At each end of an elbow joint's travel, a post on the moving aluminium housing must strike a steel buffer on the fixed link. The housing has a seat 30 mm across and 34 mm deep, with an M8 thread in its floor. Measured from the mouth of the seat, the buffer lies 3 to 23 mm above it, and the wall of the fixed link begins at 23 mm, so nothing may reach that far. The buffer gives way at about 35 kN, and the post must survive this and be replaceable. It sits inside the arm's joint, where mist gets in. The need is 400 a year.

A bare screw would bend, so a thick sleeve takes the blow and the screw only holds it in. It is 54 mm long: 34 mm fills the seat and 20 mm stands out, which leaves 3 mm to the wall. It overlaps the buffer by 17 mm.

The force acts about 11.5 mm above the mouth. With a 29.96 mm outside and a 9 mm bore, the stress there is 35,000 x 11.5 / 2,620 = 154 MPa, so the buffer folds long before the 42CrMo4 yields. The 0.04 mm of play lets the sleeve be pulled out by hand.

The screw's head sinks into a 14 mm counterbore, 11 mm deep, and stays 3 mm below the end. The counterbore starts 9 mm above the mouth, so the most heavily bent section keeps the small bore. Turning from bar makes it in one setting and a cut-off. Blackening alone hardly stops rust in mist, so the sleeve is greased on its outside when it is fitted, which also keeps it from seizing in the aluminium. The bore stays dry, since grease would spoil the screw's thread locker, and the counterbore is filled with grease once the screw is tight.

The model, in OpenSCAD:

```openscad
// Stop sleeve. z = 0 is its inner end, on the floor of the seat; the mouth of the seat is at z = 34.

$fn = 96;

LEAD = 0.5;  // lead-in of seats and spigots
FIT = 0.04;
J3_STOP_D = 30;
J3_STOP_BOLT_GRIP = 43;

bolt_clear_d = 9;
head_pocket_d = 14;
length = 54;

module stop_sleeve() {
    r = (J3_STOP_D - FIT) / 2;
    rotate_extrude()
        polygon([
            [bolt_clear_d / 2, 0],
            [r - LEAD, 0],
            [r, LEAD],
            [r, length - LEAD],
            [r - LEAD, length],
            [head_pocket_d / 2, length],
            [head_pocket_d / 2, J3_STOP_BOLT_GRIP],
            [bolt_clear_d / 2, J3_STOP_BOLT_GRIP]
        ]);
}

stop_sleeve();
```
